Rain that passes the free edge of a small flush door must be led down behind it, and the door's catch needs a pivot there. The datum is the lower left corner of the door opening, on the cover's outer face.

- The cover is 1.5 thick; the opening is 235 high.
- The door's edge stands 3 inside the opening, with a rim 12 deep behind the face.
- The catch is a 2.5 plate centred 11.5 inside the opening's edge. It turns on a rivet 101 up and 30 behind the face. A second rivet, 15 higher, stops it. Both shanks are 4 mm.
- A drain apron crosses behind, with its front 17.75 behind the face and its top 1 above the datum. Water must end on it. It is spot-welded to this part's back.
- The breaker's front lies 53 behind the face.
- Loads are a finger on the catch and the door's pull. It hangs outdoors; 1,200 a year.

One folded strip can do both jobs. It is 1.5 mm galvanised sheet, laser-cut, bent three times and powder-coated after welding.

A flange lies flat behind the cover for spot welds. From there the sheet turns back to 17.75 mm and crosses behind the door's edge, 4.25 mm clear of its rim. It then turns back again as a leg, ending 42 mm behind the face and 11 mm short of the breaker. The leg runs 0.2 mm beside the catch and has two 4.3 mm holes for its rivets. Holes of 4.1 mm would be too tight: a coat of 0.06 to 0.08 mm on their walls would leave only 3.94 to 3.98 mm for the 4 mm shanks. 4.3 mm leaves at least 4.14 mm.

The strip is 253 long, so it reaches 10 mm below the opening and 8 above. The leg is cut away at the bottom to clear the apron by 2 mm. Its lower edge slopes down toward the front, so drops run forward onto the apron instead of falling off the back.

CAD program (FreeCAD, mm):

```python
"""Catch jamb."""

import math

import FreeCAD as App
import Part
from FreeCAD import Vector

COVER_T = 1.5
OPENING_X = (-286, 74.5)
CATCH_X = -274.5
CATCH_Z = 930
CATCH_T = 2.5
CATCH_IN = 30
CATCH_STOP = 15
CATCH_SHANK = 4
JAMB_Z, JAMB_DEEP = (819, 1072), 17  # rain gutters behind the door's edges
APRON_Z = (807, 816, 830)
JAMB_LEG_X = CATCH_X - CATCH_T / 2 - 0.2 - COVER_T / 2


def band(points, radius, offsets):
    """The strip between two offsets (to the left) of a line through points (X, Z), whose corners have that radius."""
    points = [Vector(x, 0, z) for x, z in points]
    ways = [(b - a).normalize() for a, b in zip(points, points[1:])]
    lefts = [Vector(-way.z, 0, way.x) for way in ways]
    sides = []
    for off in offsets:
        side = []
        last = points[0] + lefts[0] * off
        for corner, before, after in zip(points[1:], lefts, lefts[1:]):
            hand = math.copysign(radius, -before.cross(after).y)
            middle = (before + after).normalize()
            centre = corner + middle * (hand / middle.dot(before))
            arc = [centre + left * (off - hand) for left in (before, middle, after)]
            side.append(Part.makeLine(last, arc[0]))
            side.append(Part.Arc(*arc).toShape())
            last = arc[2]
        side.append(Part.makeLine(last, points[-1] + lefts[-1] * off))
        sides.append(side)
    start, end = [Part.makeLine(*[points[i] + lefts[i] * off for off in offsets]) for i in (0, -1)]
    return Part.Face(Part.Wire(sides[0] + [end] + sides[1][::-1] + [start]))


def folded(points, t):
    """The section of a sheet along its middle line; the inner bend radius is one thickness."""
    return band(points, t + t / 2, (-t / 2, t / 2))


def outline(x, points):
    """A polygon in (Y, Z) at that x."""
    corners = [Vector(x, y, z) for y, z in points]
    return Part.Face(Part.makePolygon(corners + corners[:1]))


def make_catch_jamb():
    """Gutter behind the door's free edge, whose leg carries the catch. The leg's foot slopes, so that drops run forward to the apron.

    The origin is 10 below the brief's datum, on the cover's outer face. X runs into the opening, Y up and Z outward."""
    m, leg, foot = -1.5 * COVER_T, JAMB_LEG_X - OPENING_X[0], APRON_Z[2] + 2 - JAMB_Z[0]
    section = folded([(-19, m), (-2, m), (-2, -JAMB_DEEP), (leg, -JAMB_DEEP), (leg, -CATCH_IN - 12)], COVER_T)
    jamb = section.extrude(Vector(0, JAMB_Z[1] - JAMB_Z[0], 0))
    holes = [  # the powder coat narrows them by up to 0.16
        Part.makeCylinder((CATCH_SHANK + 0.3) / 2, 4, Vector(leg - 2, CATCH_Z - JAMB_Z[0] + up, -CATCH_IN), Vector(1, 0, 0))
        for up in (0, CATCH_STOP)
    ]
    slope = outline(
        leg - 2 * COVER_T,
        [(0, 0), (foot, 0), (foot, -JAMB_DEEP - 2 * COVER_T), (foot + CATCH_IN, -CATCH_IN - 12), (0, -CATCH_IN - 12)],
    ).extrude(Vector(4 * COVER_T, 0, 0))
    return jamb.cut(holes + [slope])


result = make_catch_jamb()
Part.show(result)
```
